Below a robot's elbow, one link carries the forearm's roll joint and bends with the elbow, −10 to 120°. Datum: elbow centre, x along the hinge, z up.

- A barrel 76 mm across and 62 long lies on the hinge; it is in place before this link goes on.
- The upper arm, 93 mm across, ends at z = 44 above the barrel. Toward −y, where the link bends, its underside slants up from y = 3 through z = 59 at y = −24 to z = 86 at y = −47.
- Drive side: a hub 48 mm across, with a 63 mm flange seated at x = 40; six M3 and one 3 mm dowel on 55 mm. The drive's own bearing is centred at x = 21.5.
- Far side: a 45 × 58 × 7 bearing, x = −34 to −41.
- Each side is closed by a 68 mm cap, 2 thick, that snaps into a 64 mm hole.
- Roll module: 70 mm flange seated upward at z = −92.5, six M3 and one 3 mm pin on 64 mm; its body, 58 mm across, rises to z = −55.5. The forearm, 92 mm round, starts at z = −117.
- A 10.2 × 5.2 mm plug passes from the drive side to the roll module.
- 14.8 N·m held, 37 at peak; 200 a year.

The barrel is already on the arm, so the link must slip over it from below and take hub and bearing from outside. That makes a fork with open cheeks. With bearings at x = 21.5 and −37.5, 59 mm apart, 14.8 N·m across the hinge loads each by 250 N.

It is sand cast in A356; the curved, hollow body would waste most of a block. The gap is milled to 65 mm and clears the barrel by 1.5 mm a side, and the barrel's edges by 1.2 mm at the rounded corners of the floor. Its floor lies 50 mm below the hinge and is 4 mm thick, which leaves 1.5 mm to the top of the roll module.

The cheeks stand 103 mm apart over their outsides. That holds the hub's flange or the bearing, and a groove for the cap's barbs. A way of 10 × 16 mm is cored up the drive-side cheek and gives the plug 2.4 mm on each flat side. The lower end is a 92 mm tube in line with the forearm.

The model, in CadQuery:

```python
"""Elbow fork."""

import math
import cadquery as cq

J5_SEAM, J5_GAP = 115, 2
PILOT = 2  # depth to which an output ring enters the next link
J5_FACE = -J5_SEAM - J5_GAP - PILOT
LEAD = 0.5  # lead-in of milled seats
PRESS = 0.012
DOWEL_PLAY = 0.02  # a dowel is pressed into one piece (m6 in H7) and slides into the other
SNAP_CATCH = 2.05
SNAP_BARB = 0.6
SNAP_GROOVE = 2.5
WALL = 3.5  # cast wall
STOCK = 2  # left on a casting for machining

# The medium module, a hollow strain-wave joint. Its output face is z = 0 and its body lies below.
GEAR_D, GEAR_LEN = 70, 23
BODY_D = 58
MOUNT_PCD, MOUNT_M, MOUNT_N = 64, 3, 6
SEAT_DOWEL = (3, 10)  # diameter, length
FLANGE = 3.5
SEAT_Z = -GEAR_LEN - FLANGE

ELBOW_IDLER = (45, 58, 7)  # 6809
ROLL_ROOM_Z = -80  # the fork is a plain tube below it
MOUNT_T = 7.5  # flange that a module is screwed to
LINK_DOWEL, LINK_DOWEL_DEPTH = (3, 8), 4.5  # clocks a hub or neck to its link
ELBOW_ROWS = [(-J5_SEAM - 6, -46, 46, 46, 2), (-90, -46, 46, 46, 2), (-71, -47, 47, 46, 2.15), (-52, -49.5, 49.5, 46, 2.7),
              (-33, -53, 53, 46, 3.6), (-10, -55.5, 55.5, 46, 5), (15, -56, 56, 46, 5.5), (50, -56, 56, 46, 5.5)]
ELBOW_W, ELBOW_GAP, ELBOW_FLOOR, ELBOW_CORNER, ELBOW_RIM = 103, 65, 50, 15, 35.5  # the gap is milled
ELBOW_BEVEL = (12, 30)  # round the gap: rise, run
ELBOW_IDLER_X = 34
ELBOW_CAP_D, ELBOW_CAP_T, ELBOW_RECESS_D, ELBOW_LEDGE = 68, 2, 64, 40
ELBOW_WAY, ELBOW_WAY_W = (36.5, 46.5), 16  # cored; the largest plug has 2.4 a side in it
ELBOW_HUB_D = 48
ELBOW_HUB_PCD = 55
ELBOW_HUB_SCREWS = 6
FORE_D = 92
UP = cq.Plane.named("XY")
EAST = cq.Plane((0, 0, 0), (0, 0, 1), (1, 0, 0))
WEST = cq.Plane((0, 0, 0), (0, 0, 1), (-1, 0, 0))
DOWN = cq.Plane((0, 0, 0), (1, 0, 0), (0, 0, -1))
CENTRE = [(0, 0)]


def circle_of(pcd, count, start=0):
    return [(pcd / 2 * math.cos(a), pcd / 2 * math.sin(a)) for a in (math.radians(start + 360 * k / count) for k in range(count))]


def turn(section, on=UP):
    """Revolves a half section of (diameter, z) about the plane's normal."""
    return (
        cq.Workplane(cq.Plane(on.origin, on.xDir, on.yDir * -1))
        .polyline([(d / 2, z) for d, z in section])
        .close()
        .revolve(360, (0, 0, 0), (0, 1, 0))
    )


def bore(d, z0, z1, on=UP, at=CENTRE):
    """Cylinders between two heights over the plane, to be cut away."""
    return cq.Workplane(on).workplane(offset=z0).pushPoints(at).circle(d / 2).extrude(z1 - z0)


def seat(d, mouth, floor, on=UP, past=1):
    """A bore with a lead-in at its mouth."""
    return turn([(0, floor), (d, floor), (d, mouth - LEAD), (d + 2 * (LEAD + past), mouth + past), (0, mouth + past)], on)


def snap_groove(hole, floor, on):
    """The groove in which a cap's barbs catch; the cap lies on the floor."""
    return bore(hole + 2 * SNAP_BARB + 0.4, floor - SNAP_CATCH, floor - SNAP_CATCH - SNAP_GROOVE, on)


def dowel_hole(d, mouth, depth, on=UP, at=CENTRE):
    """A blind reamed hole below the mouth, with its drill 1 deeper."""
    return bore(round(d - 0.2, 1), mouth, mouth - depth - 1, on, at).union(bore(d, mouth, mouth - depth, on, at))


def section(z, x0, x1, half, power, mid):
    """A closed curve from x0 to x1, widest at mid."""
    def full(v):
        return abs(v) ** (2 / power) if abs(v) > 1e-9 else 0

    turns = [k * math.pi / 400 for k in range(401)]
    fine = [(mid + ((x1 if math.cos(t) > 0 else x0) - mid) * full(math.cos(t)), half * full(math.sin(t))) for t in turns]
    run = [0]
    for a, b in zip(fine, fine[1:]):
        run.append(run[-1] + math.dist(a, b))
    side = []
    for k in range(16):
        s = run[-1] * (k + 0.5) / 16
        i = max(j for j, r in enumerate(run) if r <= s)
        t = (s - run[i]) / (run[i + 1] - run[i])
        side.append(tuple(u + (v - u) * t for u, v in zip(fine[i], fine[i + 1])))
    points = [cq.Vector(x, y, z) for x, y in side + [(x, -y) for x, y in side[::-1]]]
    return cq.Wire.assembleEdges([cq.Edge.makeSpline(points, periodic=True, parameters=list(range(33)))])


def body(rows, wall=0, count=20):
    """A smooth solid through rows, lofted at even steps; with a wall, the room inside it."""
    rows = sorted((r[0], r[1] + wall, r[2] - wall, r[3] - wall, r[4], (r[1] + r[2]) / 2) for r in rows)
    steps = [math.hypot(b[0] - a[0], max(abs(v - u) for u, v in zip(a[1:4], b[1:4]))) for a, b in zip(rows, rows[1:])]
    rates = [[(v - u) / h for u, v in zip(a, b)] for a, b, h in zip(rows, rows[1:], steps)]
    slopes = [rates[0], *([2 * p * q / (p + q) if p * q > 0 else 0 for p, q in zip(a, b)] for a, b in zip(rates, rates[1:])), rates[-1]]
    sections = []
    for i in range(count):
        s, k = i * sum(steps) / (count - 1), 0
        while k < len(steps) - 1 and s > steps[k]:
            s, k = s - steps[k], k + 1
        t, h = s / steps[k], steps[k]
        sections.append(section(*((1 + 2 * t) * (1 - t) ** 2 * a + t * (1 - t) ** 2 * h * p + t * t * (3 - 2 * t) * b + t * t * (t - 1) * h * q
                                  for a, b, p, q in zip(rows[k], rows[k + 1], slopes[k], slopes[k + 1]))))
    return cq.Workplane(obj=cq.Solid.makeLoft(sections))


def arch(radius, depth, x):
    """A wire across x: a half circle about the axis, on straight sides that run down to depth."""
    return (
        cq.Workplane("YZ", origin=(x, 0, 0))
        .moveTo(-radius, 0)
        .lineTo(-radius, -depth)
        .lineTo(radius, -depth)
        .lineTo(radius, 0)
        .threePointArc((0, radius), (-radius, 0))
        .close()
        .val()
    )


def notch(width, floor, corner, y):
    """A wire across y: a U that opens upward."""
    return (
        cq.Workplane("XZ", origin=(0, y, 0))
        .moveTo(-width / 2, 100)
        .lineTo(-width / 2, corner - floor)
        .tangentArcPoint((corner - width / 2, -floor), relative=False)
        .lineTo(width / 2 - corner, -floor)
        .tangentArcPoint((width / 2, corner - floor), relative=False)
        .lineTo(width / 2, 100)
        .close()
        .val()
    )


def yoke(gap, floor, corner, rim, rise, run):
    """An oversize fork with its cheeks at +x and -x and its gap bevelled all round: it gives a sculpted link its cheeks."""
    outer = rim + rise
    opening = cq.Solid.makeLoft(
        [notch(gap + 2 * g, floor + g, corner + g, y) for y, g in ((-outer, run), (-rim, 0), (rim, 0), (outer, run))], True
    )
    # the round upper half of a cheek
    cheek = (
        cq.Workplane("XY")
        .polyline([(gap / 2, 0), (gap / 2, rim), (gap / 2 + run, outer), (90, outer), (90, 0)])
        .close()
        .revolve(180, (0, 0, 0), (1, 0, 0))
    )
    return (
        cq.Workplane("XY")
        .box(180, 2 * outer, 150)
        .translate((0, 0, -75))
        .cut(cq.Workplane(obj=opening))
        .union(cheek)
        .union(cheek.mirror("YZ"))
    )


def roll_room(end, face, outer):
    """Half section of the room round a roll joint whose output looks down: the open skirt, and the bore of the mounting flange."""
    shelf = face - SEAT_Z
    return [(0, end - 28), (outer, end - 28), (outer, shelf - 5), (outer - 4, shelf - 3), (GEAR_D - 2 * STOCK, shelf - 3), (GEAR_D - 2 * STOCK, shelf - STOCK),
            (BODY_D - 3, shelf - STOCK), (BODY_D - 3, shelf + MOUNT_T), (GEAR_D + 2, shelf + MOUNT_T), (outer - 4, shelf + WALL), (outer, shelf + WALL + 2)]


def roll_seat(part, face, on):
    shelf = SEAT_Z - face
    return (
        part.cut(seat(GEAR_D, shelf + 3, shelf, on))
        .cut(bore(BODY_D + 0.6, shelf, shelf - MOUNT_T - 1, on))
        .cut(bore(MOUNT_M, shelf, shelf - MOUNT_T, on, circle_of(MOUNT_PCD, MOUNT_N, 180 / MOUNT_N)))
        .cut(bore(SEAT_DOWEL[0] + DOWEL_PLAY, shelf, shelf - MOUNT_T, on, circle_of(MOUNT_PCD, 1, 360 / MOUNT_N)))
    )


def elbow_outside():
    half = ELBOW_W / 2
    crown = cq.Solid.makeLoft([arch(ELBOW_RIM + 0.5 * (half - abs(x)), 150, x) for x in (-half, -25, 25, half)], True)
    return (
        body(ELBOW_ROWS)
        .intersect(yoke(ELBOW_GAP, ELBOW_FLOOR, ELBOW_CORNER, ELBOW_RIM, *ELBOW_BEVEL))
        .intersect(cq.Workplane(obj=crown))
    )


def elbow_room():
    outer = FORE_D - 2 * WALL
    waist = (
        cq.Workplane("YZ")
        .polyline([(-50, -90), (-50, -72), (-24, -48), (-24, -20), (24, -20), (24, -48), (50, -72), (50, -90)])
        .close()
        .extrude(ELBOW_W / 2 - WALL, both=True)
    )
    # cable way up the driven cheek
    way = (
        cq.Workplane("XY")
        .box(ELBOW_WAY[1] - ELBOW_WAY[0], ELBOW_WAY_W, 25)
        .translate((sum(ELBOW_WAY) / 2, 0, -32.5))
    )
    return (
        body(ELBOW_ROWS[1:-1], WALL, 12)
        .intersect(yoke(ELBOW_GAP + 2 * WALL + 1, ELBOW_FLOOR + WALL + 0.5, ELBOW_CORNER + WALL, ELBOW_RIM - WALL, *ELBOW_BEVEL))
        .intersect(waist)
        .cut(bore(ELBOW_RECESS_D + 2 * WALL + 1, -60, 60, EAST))
        .cut(bore(120, -95, ROLL_ROOM_Z + 1))
        .union(turn(roll_room(-J5_SEAM, J5_FACE, outer - 1) + [(outer - 1, ROLL_ROOM_Z + 2), (0, ROLL_ROOM_Z + 2)]))
        .union(way)
    )


def elbow_eyes():
    """The cored openings of both cheeks."""
    d, half = ELBOW_RECESS_D - 2 * STOCK, ELBOW_W / 2 + 22
    return turn([(0, -half), (ELBOW_IDLER[1] - 2 * STOCK, -half), (ELBOW_IDLER[1] - 2 * STOCK, 0), (ELBOW_HUB_D - 2 * STOCK, 0),
                 (ELBOW_HUB_D - 2 * STOCK, ELBOW_LEDGE + STOCK), (d, ELBOW_LEDGE + STOCK), (d, half), (0, half)], EAST)


ELBOW_HUB_HOLES, ELBOW_HUB_PIN = circle_of(ELBOW_HUB_PCD, ELBOW_HUB_SCREWS, 180 / ELBOW_HUB_SCREWS), circle_of(ELBOW_HUB_PCD, 1)


def make_elbow_fork():
    half = ELBOW_W / 2
    part = (
        elbow_outside()
        .cut(bore(120, -J5_SEAM, -J5_SEAM - 10))
        .cut(elbow_room())
        .cut(elbow_eyes())
    )
    part = roll_seat(part, J5_FACE, DOWN)
    for side in (EAST, WEST):
        part = part.cut(bore(ELBOW_CAP_D, half, half - ELBOW_CAP_T, side))
        part = part.cut(snap_groove(ELBOW_RECESS_D, half - ELBOW_CAP_T, side))
    return (
        part.cut(bore(ELBOW_RECESS_D, half, ELBOW_LEDGE, EAST))
        .cut(bore(ELBOW_RECESS_D, half, ELBOW_IDLER_X + ELBOW_IDLER[2], WEST))
        .cut(seat(ELBOW_HUB_D, ELBOW_LEDGE, ELBOW_GAP / 2 - 1, EAST))
        .cut(seat(ELBOW_IDLER[1] - PRESS, ELBOW_IDLER_X + ELBOW_IDLER[2], ELBOW_GAP / 2 - 1, WEST))
        .cut(bore(3, ELBOW_LEDGE, ELBOW_GAP / 2 - 1, EAST, ELBOW_HUB_HOLES))
        .cut(dowel_hole(LINK_DOWEL[0], ELBOW_LEDGE, LINK_DOWEL_DEPTH, EAST, ELBOW_HUB_PIN))
    )


result = make_elbow_fork()
```
